- Closes the hollow side of a model boat's float and keeps its rooms watertight.
- It lies in a rebate 4 mm deep and must finish flush, since water runs past it.
- Rebate outline in mm, from midships at the float's top (x forward, z up), before rounding: (-202, -2), (182, -2), (182, -36.5), (90, -46), (-110, -46), (-182, -41), (-202, -28). No corner is sharper than R13.
- Support: a ledge 2 mm wide all round, and four upright bars 5 mm wide, at x = -78, -10, 58 and 126.
- The left and right floats have mirrored rebates. One piece should serve both.
- Load: water pressure with the float pushed right under, about 0.5 kPa.
- The float is rigid foam of 150 kg/m³. Mass of this part: 12 g at most.
- 20 a year.

The rebate fixes the thickness at 4 mm, so the material has to keep the weight down. Some 160 cm² of 4 mm sheet is about 64 cm³, or 10 g in the same rigid foam as the float. Using the same foam also means that lid and float swell and shrink together.

Over the 40 mm between top and bottom ledge, 0.5 kPa gives less than 0.1 MPa, so the lid needs no ribs. It is a plain plate with square edges and the same two faces, and turning it over makes a left one into a right one.

The outline is 0.2 mm smaller than the rebate all round. That leaves room for glue and still puts 1.8 mm of lid on the ledge. It is routed from sheet.

The part in FreeCAD (millimetres):

```python
"""Float lid. Flat, so that one piece serves both floats.

Drawn lying down, from midships at the float's top: x is forward, y is up (the brief's z), and z runs through the thickness.
"""

import math

import FreeCAD as App
import Part
from FreeCAD import Vector

FLOAT_DEPTH = 48
FLOAT_END = 215
FLOAT_PROFILE = [(-FLOAT_END, 0, 0), (-213, -24, 26), (-182, -43, 50), (-110, -FLOAT_DEPTH, 500),
                 (90, -FLOAT_DEPTH, 800), (187, -38, 18), (194, -20, 10), (FLOAT_END, 0, 0)]
FLOAT_WALL, FLOAT_LID_T, FLOAT_RIM, FLOAT_LID_PLAY = 4, 4, 2, 0.2
HOLLOW_FROM = -200
HOLLOW_TO = 180
HOLLOW_CORNER_R = 11


def rounded_polygon(corners, inset):
    """A face through corners (x, y, radius), drawn in by inset all round."""
    points = [Vector(x, y, 0) for x, y, _ in corners]
    arcs = []
    for i, (_, _, radius) in enumerate(corners):
        corner = points[i]
        back = (points[i - 1] - corner).normalize()
        ahead = (points[(i + 1) % len(points)] - corner).normalize()
        half = back.getAngle(ahead) / 2
        bisector = (back + ahead).normalize()
        centre = corner + bisector * (radius / math.sin(half))
        tangent = radius / math.tan(half)
        scale = (radius - inset) / radius
        start = centre + (corner + back * tangent - centre) * scale
        middle = centre - bisector * (radius - inset)
        end = centre + (corner + ahead * tangent - centre) * scale
        arcs.append((start, middle, end))

    edges = []
    for i, (start, middle, end) in enumerate(arcs):
        edges.append(Part.Arc(start, middle, end).toShape())
        edges.append(Part.LineSegment(end, arcs[(i + 1) % len(arcs)][0]).toShape())
    return Part.Face(Part.Wire(edges))


def height_at(x, a, b):
    """The y at x on the straight line through two corners of the profile."""
    return a[1] + (b[1] - a[1]) * (x - a[0]) / (b[0] - a[0])


def lid_outline():
    """The side view between the hollow's two ends, less the rim and the play, with round corners."""
    start = HOLLOW_FROM - FLOAT_WALL
    end = HOLLOW_TO + FLOAT_WALL
    radius = FLOAT_WALL + HOLLOW_CORNER_R
    corners = [
        (start, 0, radius),
        (start, height_at(start, FLOAT_PROFILE[1], FLOAT_PROFILE[2]), radius),
        *FLOAT_PROFILE[2:5],
        (end, height_at(end, FLOAT_PROFILE[4], FLOAT_PROFILE[5]), radius),
        (end, 0, radius),
    ]
    return rounded_polygon(corners, FLOAT_RIM + FLOAT_LID_PLAY)


lid = lid_outline().extrude(Vector(0, 0, FLOAT_LID_T))

result = lid
Part.show(result)
```
